- One sheet of the stator iron in a ten-pole servo motor. The finished stack is 124 mm long and must hold together before winding.
- Outside: an aluminium housing, bored to 98.00, is shrunk onto it.
- Inside: a rotor 59 across turns at up to 6,000 rpm, so the field changes at 500 Hz. Keep at least 0.4 mm of air.
- Twelve coils, one to a tooth, each 42 turns of 0.9 mm wire. A winding needle 2 mm wide enters each slot from the bore.
- Slot liners are 0.5 mm thick.
- An insulator on each end of the stack has three pegs, 2.2 across, at radius 44 on the centre lines of every fourth tooth.
- Peak torque on the stack is 37.5 N m. Once the stack is in the housing, epoxy resin is poured round the coils and between the housing's ribs, and keys the one to the other.
- Yearly need: 744,000 sheets.

At 744,000 a year a progressive die is the clear choice, and 0.5 mm varnished M400-50A keeps eddy currents down at 500 Hz. 248 sheets make the 124 mm.

The outside is 98.08, which gives the housing 0.08 mm of grip at room temperature. Aluminium outgrows steel by about 0.001 mm per kelvin on this diameter, so with both some 80 K warmer the grip is gone, and the resin must carry the torque. The bore of 60 leaves 0.5 mm of air. The slot mouth is 2.5 mm, so the needle passes with 0.25 mm on each side.

Teeth are 7.5 mm wide with parallel sides, which keeps the iron's section constant along the coil. Behind the slots 5 mm of yoke remains, more than half a tooth, as the flux divides there. Slot corners have a 1 mm radius, so that a 0.5 mm liner can follow them.

Six notches on the rim take the welds that join the stack. They lie behind teeth, where the yoke is deepest. The peg holes are 2.5 mm, for easy entry.

The model, in build123d:

```python
"""Stator lamination."""

import math
from build123d import *

SHEET = 0.5
STATOR_SEAT, SHRINK_FIT, STATOR_BORE = 98, 0.08, 60
TEETH, TOOTH_W, TOOTH_NECK, YOKE_R, TIP_R, SLOT_MOUTH = 12, 7.5, 32.5, 42.5, 31, 2.5
HALF_PITCH = 180 / TEETH
WELD_ANGLES, WELD_NOTCH_D = range(0, 360, 60), 2
PEGS = 3
PEG_R = 44
PEG_HOLE = 2.5
LINER_T = 0.5
SLOT_R = 2 * LINER_T


def polar(r, degrees):
    return r * math.cos(math.radians(degrees)), r * math.sin(math.radians(degrees))


def turned(point, degrees):
    v = Vector(point).rotate(Axis.Z, degrees)
    return v.X, v.Y


PEG_PLACES = [polar(PEG_R, 90 + 360 / PEGS * k) for k in range(PEGS)]


def rounded_outline(points):
    """A face through (x, y) corners; a third number rounds that corner."""
    with BuildSketch() as outline:
        with BuildLine():
            Polyline([p[:2] for p in points], close=True)
        make_face()
        for x, y, radius in (p for p in points if len(p) == 3):
            fillet(outline.vertices().sort_by_distance((x, y, 0))[0], radius)
    return outline.sketch


def slot_side():
    """One side of a slot that lies along x, from its mouth to the middle of its bottom."""
    return [(TIP_R, -SLOT_MOUTH / 2), turned((TOOTH_NECK, TOOTH_W / 2), -HALF_PITCH), turned((YOKE_R, TOOTH_W / 2), -HALF_PITCH), (YOKE_R / math.cos(math.radians(HALF_PITCH)), 0)]


def slot_corners():
    """The slot's outline, open into the bore."""
    tip, neck, root, bottom = slot_side()
    side = [(STATOR_BORE / 2 - 1, tip[1]), tip, (*neck, SLOT_R), (*root, SLOT_R)]
    return [*side, (*bottom, SLOT_R), *[(x, -y, *r) for x, y, *r in reversed(side)]]


def slot_section(slot):
    with BuildSketch() as slots:
        with PolarLocations(0, TEETH, HALF_PITCH):
            add(slot)
    return slots.sketch


def stator_section():
    with BuildSketch() as section:
        Circle((STATOR_SEAT + SHRINK_FIT) / 2)
        Circle(STATOR_BORE / 2, mode=Mode.SUBTRACT)
        add(slot_section(rounded_outline(slot_corners())), mode=Mode.SUBTRACT)
        with Locations(*[polar(STATOR_SEAT / 2, angle) for angle in WELD_ANGLES]):
            Circle(WELD_NOTCH_D / 2, mode=Mode.SUBTRACT)
        with Locations(*PEG_PLACES):
            Circle(PEG_HOLE / 2, mode=Mode.SUBTRACT)
    return section.sketch


with BuildPart() as lamination:
    extrude(stator_section(), SHEET, dir=(0, 0, 1))

result = lamination.part
```
